In a valve actuator's spur train, this part takes the motor's speed down and hands the torque on. It runs loose on a fixed 5 mm hardened pin. Heights are from the boss that it rests on.

- Driven by a 21-tooth pinion, module 0.8, 28.8 mm away, between 6.8 and 13.8 mm.
- Drives a 38-tooth wheel, module 1.25, profile shift -0.4, 30.625 mm away, between 0.3 and 6.3 mm.
- All teeth 20°, with 0.16 mm backlash in each mesh.
- Ceiling at 13.1 mm.
- Torque: 2.4 N m at worst, both ways; about 25 rpm; 146,000 strokes of 3.3 turns.
- Greased, in a closed case.
- Needed: 10,000 a year.

The centre distances settle the teeth: 2 × 28.8 / 0.8 - 21 = 51 on the wheel, and 2 × 30.625 / 1.25 - 38 = 11 on the pinion. Both are pressed as one piece in sintered steel, so no joint has to carry the torque, and then hardened for wear.

Eleven teeth would be undercut at the root. A profile shift of +0.4 avoids that and matches the mating wheel's -0.4. At 2.4 N m the pinion's teeth carry 2.4 / 0.0069 = 350 N. Over 6 mm of contact, with a form factor of about 0.3, that is 156 MPa in bending.

The pinion is 7.3 mm long and the wheel above it 5.5 mm thick. The wheel therefore passes 1 mm over the gear that the pinion drives, and the stack leaves 0.3 mm under the ceiling. The bore is 5.12 mm, a running fit on the pin, with 3.2 mm of metal left under the pinion's teeth.

The part in FreeCAD (millimetres):

```python
"""First gear. The boss that it rests on ends at z = -20.3; +z is up."""

import math
import FreeCAD as App
import Part
from FreeCAD import Vector

STAGES = [(0.8, 21, 51, 0), (1.25, 11, 38, 0.4), (1.5, 11, 42, 0.4)]  # module, pinion, wheel, profile shift
BACKLASH = 0.16
FIRST_Z = (-20.3, -13, -7.5)
FIRST_PIN = (5, 30)


def polar(r, angle):
    return Vector(r * math.cos(math.radians(angle)), r * math.sin(math.radians(angle)), 0)


def spline(points):
    curve = Part.BSplineCurve()
    curve.interpolate(points)
    return curve.toShape()


def teeth(module, count, shift, z):
    """An involute outline of 20 degrees with a tooth on +x."""
    pressure, pitch = math.radians(20), module * count / 2
    base, tip, root = pitch * math.cos(pressure), pitch + module * (1 + shift), pitch - module * (1.25 - shift)
    involute = lambda a: math.tan(a) - a
    thick = module * (math.pi / 2 + 2 * shift * math.tan(pressure)) - BACKLASH / 2
    half = lambda r: math.degrees(thick / (2 * pitch) + involute(pressure) - involute(math.acos(min(1, base / r))))
    radii = [root + module * 0.25 + (tip - root - module * 0.25) * k / 4 for k in range(5)]
    step = 360 / count
    outline = []
    for k in range(count):
        a = step * k
        rising = [polar(r, a - half(r)) for r in radii]
        falling = [polar(r, a + half(r)) for r in reversed(radii)]
        outline += [
            spline(rising),
            Part.Arc(rising[-1], polar(tip, a), falling[0]).toShape(),
            spline(falling),
            Part.Arc(falling[-1], polar(root, a + step / 2), polar(radii[0], a + step - half(radii[0]))).toShape(),
        ]
    return Part.Face(Part.Wire(outline)).translated(Vector(0, 0, z))


def pinion_teeth(stage, z):
    module, count, _, shift = STAGES[stage]
    return teeth(module, count, shift, z)


def wheel_teeth(stage, z):
    module, _, count, shift = STAGES[stage]
    return teeth(module, count, -shift, z)


stage = 0
levels = FIRST_Z
pin = FIRST_PIN

pinion = pinion_teeth(stage + 1, levels[0]).extrude(Vector(0, 0, levels[1] - levels[0]))
wheel = wheel_teeth(stage, levels[1]).extrude(Vector(0, 0, levels[2] - levels[1]))
bore = Part.makeCylinder(pin[0] / 2 + 0.06, levels[2] - levels[0], Vector(0, 0, levels[0]))

result = pinion.fuse(wheel).cut(bore)
Part.show(result)
```
